Motor, sensor and charging cables rise through two decks of a robot. The decks' windows are cut metal, and the cables must not touch their edges.

Datum: top face of the upper deck, centre of the window.
- Both decks are 3 mm thick and have the same window, 104 × 76 mm with 14 mm corner radii, one above the other. The lower deck's underside is 29 mm below the datum.
- Three adhesive cable-tie mounts, 19 mm square, need flat vertical places inside: one on each short side and one on the front long side, centred 14.5 mm below the datum.
- A lidar scans between the decks. Its view passes beside the window, so nothing may stand out beyond the window there.
- The part goes in from above after both decks are fitted.
- Loads are light: cable weight and the pull of the ties.
- 250 a year, indoors.

One sleeve through both windows covers all four cut edges and bridges the gap between the decks. It has 0.3 mm of play all round and 2 mm walls, and ends 2 mm below the lower deck. A lip on top, 3 mm wider than the window on each side and 2 mm thick, stops it from falling through and gives a face to bond.

The walls stay straight and vertical. The short sides have 48 mm of flat between their corners, so the 19 mm tie mounts stick down fully. Inside, the top and bottom rims are rounded to 1.2 mm where cables bend over them.

I print it in PA12. At 250 a year a mould would be hard to pay back, and nylon doesn't chafe cable jackets.

The model, in CadQuery:

```python
"""Base cable collar. The brief's datum lies at (0, 130, 270) here; z points up and +y to the front."""

import cadquery as cq


def pair(size):
    return (-size, size)


RING_Z = 270
BASE_Z = 241
CABLE_WINDOW = (pair(52), (92, 168), 14)  # x, y, corner radius
COLLAR_T, COLLAR_LIP, COLLAR_PLAY = 2, 3, 0.3
FAR = 2500


def window(x, y, radius):
    return cq.Sketch().rect(x[1] - x[0], y[1] - y[0]).vertices().fillet(radius)


def at_z(z):
    return cq.Workplane("XY", origin=(sum(x) / 2, sum(y) / 2, z))


x, y, radius = CABLE_WINDOW
low = BASE_Z
high = RING_Z


def grown(by):
    return window((x[0] - by, x[1] + by), (y[0] - by, y[1] + by), radius + by)


lip = at_z(high).placeSketch(grown(COLLAR_LIP)).extrude(COLLAR_T)
sleeve = at_z(low - COLLAR_T).placeSketch(grown(-COLLAR_PLAY)).extrude(high - low + COLLAR_T)
bore = at_z(0).placeSketch(grown(-COLLAR_PLAY - COLLAR_T)).extrude(FAR)
liner = lip.union(sleeve).cut(bore)

# the bore's rims, top and bottom
inset = COLLAR_PLAY + COLLAR_T / 2
rims = cq.selectors.BoxSelector(
    (x[0] + inset, y[0] + inset, low - COLLAR_T - 1),
    (x[1] - inset, y[1] - inset, high + COLLAR_T + 1),
    boundingbox=True,
)
result = liner.faces("<Z or >Z").edges(rims).fillet(1.2)
```
